A pressed fork is too weak where its side gussets end, and needs stiffening from inside. Two stiffeners go into each fork, one on each flank, four to a truck: 1,200 a year.

- Fork: S355 channel, open downward, 160 mm wide, 75 mm high, 7.9 mm thick, with an 18 mm inside bend radius. The flat of its flanks is 49 mm high.
- It is welded to an upright plate. Gussets support it for the first 205 mm.
- Load: 9.8 kN spread over 1,200 mm beyond the gussets. The fork needs a factor of 2 against yield.
- When the fork is lowered, a fixed leg 120 mm wide stands inside the channel. Keep 5 mm to it on each side.
- A 4 mm cable runs along the flank, 51 to 55 mm above the fork's lower edge.

The moment where the gussets end is 9.8 kN x 600 mm = 5.9 kN m. The bare channel sees 268 MPa at its lower edge, a factor of only 1.3. Doubling the flanks puts metal where the stress is highest.

Between flank and leg there are 12 mm. A 6.35 mm plate leaves 5.7 mm, and two of them bring the stress down to 164 MPa, a factor of 2.2. The rib is 49 mm high, so it ends where the bend begins and stays below the cable.

It runs 690 mm out from the upright plate. By then the moment has fallen to 2.1 kN m, and the bare channel carries it at 95 MPa. The last 150 mm taper to 15 mm, so the stiffness doesn't stop at once. Flat S355, laser cut, needs no further work before welding.

The model, in OpenSCAD:

```openscad
// Fork rib, drawn lying flat: x = -90 is the upright plate's face, y = 15 the fork's lower edge, and the fork's tip lies toward -x.

$fn = 96;

T6 = 6.35;
T8 = 7.94;
BEND_R = 18;
FORK_LOW = 90;
FORK_H = 75;
PLATE_X = -90;
FORK_UNDER = FORK_LOW - FORK_H;
FORK_BEND = BEND_R + T8;
RIB_END = -780;  // ribs inside the forks' sides
RIB_TAPER = 150;
TIP_H = 15;
TIP_R = 4;

module fork_rib() {
    top = FORK_LOW - FORK_BEND;
    taper = atan2(top - FORK_UNDER - TIP_H, RIB_TAPER);

    linear_extrude(T6)
        hull() {
            polygon([
                [PLATE_X, FORK_UNDER],
                [PLATE_X, top],
                [RIB_END + RIB_TAPER, top]
            ]);
            // rounded corners of the tip
            translate([RIB_END + TIP_R, FORK_UNDER + TIP_H - TIP_R / tan((90 + taper) / 2)])
                circle(TIP_R);
            translate([RIB_END + TIP_R, FORK_UNDER + TIP_R])
                circle(TIP_R);
        }
}

fork_rib();
```
